Operators want somewhere to clip a hand scanner or a document pouch on the stacker. We'll give them two eyes under the steel cross band of the mast, about 1.5 m above the floor, 39 mm apart along the band.

The band is a rectangular steel tube, 40 mm deep and with 5 mm walls. Its lower corners are rounded at 6 mm, so the flat underneath is 28 mm wide. The snap hooks are up to 8 mm thick. Assume that somebody will one day hang on it: 500 N in any direction. Bare hands reach for it all day, indoors. 400 a year.

The eye is a small plate that stands across the band and is welded to its underside. I make it 28 mm wide, the full flat between the tube's rounded corners, so that the weld has an even root along its length.

A 10 mm hole takes the 8 mm hook. Its centre is 13 mm below the band, and 9 mm of metal remain beside and below it. The worst pull is along the band, which bends the plate about its thin side: 500 N at the hole's lower edge, 18 mm down, over 168 mm³ gives 54 MPa at 6 mm thickness, easy for S235.

The lower corners are rounded at 13 mm, so there is no point to catch a sleeve. It is laser cut and then tumbled, which takes the sharp edge off hole and outline together, and coated with the band after welding.

CAD program (FreeCAD, mm):

```python
"""Band ear."""

import FreeCAD as App
import Part
from FreeCAD import Vector

BAND_EAR = (28, 27, 6)

wide, drop, thick = BAND_EAR
ear = Part.makeBox(thick, wide, drop, Vector(-thick / 2, -wide / 2, -drop))
corners = [
    e for e in ear.Edges
    if abs(e.CenterOfMass.x) < 1e-6 and abs(e.CenterOfMass.z + drop) < 1e-6
]
ear = ear.makeFillet(wide / 2 - 1, corners)
hole = Part.makeCylinder(10 / 2, thick + 2, Vector(-thick / 2 - 1, 0, wide / 2 - drop), Vector(1, 0, 0))
ear = ear.cut(hole)

result = ear
Part.show(result)
```
